The fork that holds a pipe camera has a hollow cheek on each side, one with gears and one with a circuit board, and this part closes either. The cheek's face is 101 x 55 mm, with 10 mm radii at the front and 3 mm bevels at the rear. From its rear end, the cavity runs from 11 to 88 mm and 17 mm either side of the middle, with 8 mm corners; M3 threads stand at 7.5, 50.5 and 91 mm, 24 mm either side. A gear runs loose on its pin, reaches 4.1 mm above the face, and must be kept from sliding off. The fork rolls about an axis 32 mm below the face, among debris. Inside are 0.3 bar, outside sewage, to IP68. The yearly number is 400.

The cover must bulge over the gear, seal, and offer little to catch on as the fork rolls. I mill it from 6061-T6, 6 mm thick, on the cheek's outline.

A pocket of the cavity's shape, 4.2 mm deep, leaves 0.1 mm over the gear's hub, so the cover itself keeps the gear on its pin. The remaining 1.8 mm floor sees about 8 MPa from the 0.3 bar. It is the thinnest wall between sewage and cavity if a stone hits it.

Outside, the long edges fall to 3.5 mm and the ends slope at 45 degrees. A square slab would sweep a radius of 46.9 mm; this shape stays within 45 mm.

A 1.5 mm O-ring lies in a groove 2 mm wide and 1.15 mm deep round the pocket, inside the six screws. Their heads sit in 6.2 mm counterbores with 3 mm of metal beneath. They must be button heads, 1.65 mm high: the face slopes there, so their outer sides stand up to 0.4 mm proud, still within the 45 mm. Between each counterbore and the long edge stays a lip 0.4 mm thick and about 0.5 mm high; a stone can bend it, but it neither seals nor clamps. The outline is symmetrical about its long middle line, so one piece fits both cheeks.

CAD program (OpenSCAD, mm):

```openscad
// Cheek cover. Crowned toward its edges; z = 0 is its inner face, x = 19 its rear end and y = 0 its long middle line.

$fn = 96;
eps = 0.01;

CHEEK_SEAT = 3;
GROOVE_W = 2;
GROOVE_DEPTH = 1.15;
FORK_X = [19, 120];
FORK_Z = 27.5;
FORK_TIP_R = 10;
FORK_CHAMFER = 3;
CHEEK_T = 6;
CHEEK_SCREWS = [for (x = [26.5, 69.5, 110], s = [1, -1]) [x, s * 24]];
CHEEK_ROOM = [30, 107, 17, 8];  // x0, x1, half width, corner radius
CHEEK_POCKET = 4.2;
SCREW_HEAD_D = 6.2;
SCREW_CLEAR_D = 3.4;

CROWN_Y = 20;
CROWN_DROP = 2.5;
CROWN_R = 15;

CHEEK_SEAL = [CHEEK_ROOM[0] - 2.5, CHEEK_ROOM[1] + 2.5, CHEEK_ROOM[2] + 2.5, CHEEK_ROOM[3] + 2.5];

x0 = FORK_X[0];
x1 = FORK_X[1];

// An outline from its right half.
function both(half) =
    concat(half, [for (i = [len(half) - 1 : -1 : 0]) [-half[i][0], half[i][1]]]);

module oblong(x0, x1, half, r) {
    translate([x0 + r, r - half])
        offset(r = r)
            square([x1 - x0 - 2 * r, 2 * (half - r)]);
}

// A band along a rounded rectangle.
module band(x0, x1, half, r, width) {
    w = width / 2;
    difference() {
        oblong(x0 - w, x1 + w, half + w, r + w);
        oblong(x0 + w, x1 - w, half - w, r - w);
    }
}

module cheek_outline() {
    c = FORK_CHAMFER;
    hull() {
        polygon([
            [x0, c - FORK_Z], [x0 + c, -FORK_Z],
            [x0 + c, FORK_Z], [x0, FORK_Z - c]
        ]);
        for (s = [1, -1])
            translate([x1 - FORK_TIP_R, s * (FORK_Z - FORK_TIP_R)])
                circle(r = FORK_TIP_R);
    }
}

// Side view, in x and z.
module end_slopes() {
    polygon([
        [x0, 0], [x1, 0], [x1, 0.5],
        [x1 - 5.5, CHEEK_T], [x0 + 5.5, CHEEK_T], [x0, 0.5]
    ]);
}

// Cross section, in y and z.
module crown() {
    slope = atan2(CROWN_DROP, FORK_Z - CROWN_Y);
    cy = CROWN_Y - CROWN_R * tan(slope / 2);
    cz = CHEEK_T - CROWN_R;
    steps = 12;
    polygon(both(concat(
        [[FORK_Z, 0], [FORK_Z, CHEEK_T - CROWN_DROP]],
        [for (i = [0 : steps])
            let (a = 90 - slope + slope * i / steps)
            [cy + CROWN_R * cos(a), cz + CROWN_R * sin(a)]]
    )));
}

module screw_hole() {
    translate([0, 0, -eps])
        cylinder(d = SCREW_CLEAR_D, h = CHEEK_T + 2 * eps);
    translate([0, 0, CHEEK_T - CHEEK_SEAT])
        cylinder(d = SCREW_HEAD_D, h = CHEEK_SEAT + eps);
}

difference() {
    intersection() {
        linear_extrude(CHEEK_T)
            cheek_outline();
        rotate([90, 0, 0])
            linear_extrude(2 * FORK_Z + 2, center = true)
                end_slopes();
        rotate([90, 0, 90])
            linear_extrude(x1 + 1)
                crown();
    }

    translate([0, 0, -eps])
        linear_extrude(CHEEK_POCKET + eps)
            oblong(CHEEK_ROOM[0], CHEEK_ROOM[1], CHEEK_ROOM[2], CHEEK_ROOM[3]);

    translate([0, 0, -eps])
        linear_extrude(GROOVE_DEPTH + eps)
            band(CHEEK_SEAL[0], CHEEK_SEAL[1], CHEEK_SEAL[2], CHEEK_SEAL[3], GROOVE_W);

    for (p = CHEEK_SCREWS)
        translate(p)
            screw_hole();
}
```
